Roof and rear wall of the housing on a laser cutter's carriage.

- Datum: x from the carriage's middle, y backward from the gantry's middle, z from the floor.
- Two side walls have their inner faces at x ±117. Their edges run from y −155 along z 1460, round a 40 mm radius, and down y 285 to z 1115.
- A cable chain stands above the roof, 98.4 wide over its caps, from y −105 to −55. Its post, 70 wide, and its cables come up through the roof between y −117 and −55.
- The housing must lift straight up and then move backward, with the chain left in place.
- A bracket behind has its face at y 283, with an M5 thread at x 0, z 1252.
- Dust and sparks; acceleration up to 20 m/s².
- Make 200 a year.

Roof and back are one strip of 2 mm DC01, 234 wide, laser-cut, rolled once at the rear corner and powder-coated after welding between the side walls. The corner's outer radius is 40, as on the walls, so one seam runs round without a step.

The chain decides the roof. A closed hole would trap it, because the housing has to rise past the chain and then go backward. The opening is therefore a slot that runs out through the front edge. It is 106 wide, which leaves 3.8 mm at each side of the chain's caps. It ends at y −40, 15 mm behind the chain.

The back hangs down to z 1115. A single 5.5 mm hole at z 1252 fixes it to the bracket, whose face touches the sheet's inside at y 283. This holds the end furthest from the side walls' own fixings and stops it swinging when the carriage accelerates.

The part in build123d (millimetres):

```python
"""Housing back."""

import math
from functools import cache
from build123d import *

UP = (0, 0, 1)
RIGHT = (1, 0, 0)
BACK = (0, 1, 0)
UNDER_Z = (Align.CENTER, Align.CENTER, Align.MAX)
CLEAR = {3: 3.4, 4: 4.5, 5: 5.5, 6: 6.6, 8: 9, 10: 11}
BLOCK = {30: (45, 6, 60, 97.4, 40, 40, 8, 10), 20: (30, 4.6, 44, 77.5, 36, 32, 5, 6), 15: (28, 4.3, 34, 61.4, 26, 26, 4, 5)}
SKIN = 2
SADDLE_FRONT = -155
Z_HALF = 117
Z_PLATE_T = 20
Z_SEAT_H = 20
Z_FACE = SADDLE_FRONT - Z_PLATE_T
SLIDE_T = 15
SLIDE_BACK = Z_FACE - Z_SEAT_H - BLOCK[15][0]
SLIDE_FRONT = SLIDE_BACK - SLIDE_T
HEAD_BACK = 75.5
HEAD_Y = SLIDE_FRONT - HEAD_BACK
Z_COVER_Z = (912, 1460)
HOUSING_LOW, HOUSING_BACK, HOUSING_R = 1115, 285, 40
LINK = 62.5
LINK_W = 94
CHAIN = {"Y": (3, 6, 22), "X": (7, 6, 6), "Z": (4, 6, 4)}  # links before the bend, hinges in it, links after it
HOUSING_REAR_Z = 1252


def outline(plane, corners):
    """A closed outline on a plane; a third number rounds that corner."""
    with BuildSketch(plane) as sketch:
        with BuildLine():
            Polyline(*[corner[:2] for corner in corners], close=True)
        make_face()
        for x, y, *radius in corners:
            if radius:
                fillet(sketch.vertices().sort_by_distance((x, y, 0))[0], radius[0])
    return sketch.sketch


def along_x(corners, x0, x1, mode=Mode.ADD):
    """Extrudes an outline of (y, z) corners."""
    extrude(outline(Plane.YZ.offset(x0), corners), x1 - x0, dir=RIGHT, mode=mode)


def along_z(corners, z0, z1, mode=Mode.ADD):
    """Extrudes an outline of (x, y) corners."""
    extrude(outline(Plane.XY.offset(z0), corners), z1 - z0, dir=UP, mode=mode)


def rect(u0, u1, v0, v1, *radius):
    return [(u0, v0, *radius), (u1, v0, *radius), (u1, v1, *radius), (u0, v1, *radius)]


def folded(line, t, radius):
    """The section of a folded sheet from its middle line; a third number is that bend's own inside radius."""
    points = [Vector(*p[:2]) for p in line]
    ways = [(b - a).normalized() for a, b in zip(points, points[1:])]
    faces = {1: [], -1: []}
    for given, point, a, b in zip(line, points, ways[:1] + ways, ways + ways[-1:]):
        mitre = Vector(-(a + b).Y, (a + b).X) * (t / 2 / (1 + a.dot(b)))
        turn, inside = a.cross(b).Z, given[2] if len(given) > 2 else radius
        for side, face in faces.items():
            corner = point + mitre * side
            face.append((corner.X, corner.Y, inside + t * (turn * side < 0)) if abs(turn) > 1e-6 else (corner.X, corner.Y))
    return faces[1] + faces[-1][::-1]


def seats(points, way, frame=Location()):
    """Places on a face whose outward normal is way."""
    return [frame * Plane(point, z_dir=way).location for point in points]


def drill(points, way, d, depth):
    with Locations(*seats(points, way)):
        Cylinder(d / 2, depth, align=UNDER_Z, mode=Mode.SUBTRACT)


def bend_angle(axis):
    """Between the stops of a link: each chain is bought for the radius at which it is laid."""
    return 180 / CHAIN[axis][1]


def chain_height(axis):
    """Between the middle lines of a chain's two runs."""
    return LINK / math.tan(math.radians(bend_angle(axis) / 2))


Z_CHAIN_Y = HEAD_Y + chain_height("Z")  # the fixed leg


@cache
def make_housing_back():
    top, back = Z_COVER_Z[1] - SKIN / 2, HOUSING_BACK - SKIN / 2
    with BuildPart() as hood:
        along_x(folded([(SADDLE_FRONT, top), (back, top), (back, HOUSING_LOW)], SKIN, HOUSING_R - SKIN), -Z_HALF, Z_HALF)
        along_z(rect(-LINK_W / 2 - 6, LINK_W / 2 + 6, SADDLE_FRONT - 10, Z_CHAIN_Y + 40, 6), top - SKIN, top + SKIN, Mode.SUBTRACT)  # open to the front, so that it lifts off past the chain
        drill([(0, HOUSING_BACK, HOUSING_REAR_Z)], BACK, CLEAR[5], SKIN)
    return hood.part


result = make_housing_back()
```
